A pallet wrapping machine has sheet covers that must come off for service, and two doors held by check wires. One small lug serves all these places.

- It stands on edge on a flat steel plate or sheet.
- Covers lie against its face and are held by one M5 screw, whose axis is 12 mm above the plate.
- At the doors a 2 mm steel wire passes through the same hole. A hard push on an open door pulls it with about 300 N, mostly square to the lug's face.
- In the tightest place it stands in a channel 53 mm wide inside.
- Indoor use; covers come off many times.
- 2,200 a year, eleven on each machine.

One shape for eleven places is worth having, so I size it for the worst, the door wire. 5 mm S235, laser cut, is thick enough to tap directly: an M5 thread gets 5 mm of engagement, and no nut is needed behind a closed cover.

The lug is 30 mm wide, which leaves room in the 53 mm channel. At its foot, 300 N x 12 mm bends a section of 30 x 5 mm, which gives 29 MPa, low for this steel.

It is 22 mm high, so 10 mm stands above the hole's centre. The two upper corners are rounded to 8 mm, as hands and cables pass them. The lower edge stays straight for a fillet weld. The lug is the same from both sides and cannot be fitted the wrong way round. It is powder coated with the part that it is welded to.

CAD program (FreeCAD, mm):

```python
"""Cover lug, drawn lying flat: y runs up from the plate that it stands on, and z through its thickness."""

import math

import FreeCAD as App
import Part
from FreeCAD import Vector

LUG_T = 5
LUG_HOLE = 12

# Outline with its two upper corners rounded
w, h, r = 15, 22, 8
k = r * math.sqrt(0.5)

outline = Part.Wire([
    Part.LineSegment(Vector(-w, 0, 0), Vector(w, 0, 0)).toShape(),
    Part.LineSegment(Vector(w, 0, 0), Vector(w, h - r, 0)).toShape(),
    Part.Arc(Vector(w, h - r, 0), Vector(w - r + k, h - r + k, 0), Vector(w - r, h, 0)).toShape(),
    Part.LineSegment(Vector(w - r, h, 0), Vector(r - w, h, 0)).toShape(),
    Part.Arc(Vector(r - w, h, 0), Vector(r - w - k, h - r + k, 0), Vector(-w, h - r, 0)).toShape(),
    Part.LineSegment(Vector(-w, h - r, 0), Vector(-w, 0, 0)).toShape(),
])

lug = Part.Face(outline).extrude(Vector(0, 0, LUG_T))
lug = lug.cut(Part.makeCylinder(5 / 2, 40, Vector(0, LUG_HOLE, -20)))

result = lug
Part.show(result)
```
